In a towel holder with two swinging arms, this is the fixed piece between them. Sizes are from the upright swivel axis and mid-height.

- Stem: 18 mm round, horizontal, centred at mid-height, ending 4 mm short of the axis on the wall side. The joint is permanent and carries 20 N m of bending.
- Pivot pin: upright, held fast here. Its ends are 9.98 mm across; a knurled band, 10 mm long at mid-height, stands to about 10.3 mm. It goes in from above.
- Slide rings: 20 mm outside, 10.2 mm inside, one above and one below, with their near faces 13.75 mm from mid-height. Each is pressed on with about 400 N while an arm turns on it.
- Visible, bright chrome, in a wet room.
- 20,000 are needed yearly.

Flat, square ends matter most here, since the rings slide on them. A plain turned cylinder, 20 mm across and 27.5 mm high, gives that, in C360 brass for easy cutting, brazing and chrome.

The stem enters a milled round socket, 18.1 mm across, which leaves a braze gap of 0.05 mm a side. Above and below it 4.7 mm of solid metal remains. The socket's floor is 4 mm from the axis, while the pin's bore has a 5 mm radius, so the bore cuts 1 mm into the stem's end. It is therefore drilled to 9.8 mm and then reamed to 10 mm through both pieces, all after brazing, so that the heat cannot distort it. Were the hub drilled before, the stem's end would stand 0.9 mm into the hole on one side, too much for a reamer.

A 0.5 mm countersink at the top guides the pin in. The outer edges are broken by 0.2 mm.

The model, in CadQuery:

```python
"""Hub."""

import cadquery as cq

EDGE = 0.2  # broken edges
LEAD = 0.5  # lead-in chamfers
BRAZE_GAP = 0.1  # on the diameter
STEM_D = 18
HUB_D, HUB_H = 20, 27.5
STEM_FLOOR = 4  # swivel axis to the floor of the stem's socket
PIN_D = 10

hub = (
    cq.Workplane("XY")
    .cylinder(HUB_H, HUB_D / 2)
    .edges("%CIRCLE")
    .chamfer(EDGE)
    .faces(">Z")
    .workplane(origin=(0, 0, 0))  # the pin is pressed in from above
    .cskHole(PIN_D, PIN_D + 2 * LEAD, 90)
)
socket = (
    cq.Workplane("XZ", origin=(0, STEM_FLOOR, 0))
    .circle((STEM_D + BRAZE_GAP) / 2)
    .extrude(-HUB_D)
)

result = hub.cut(socket)
```
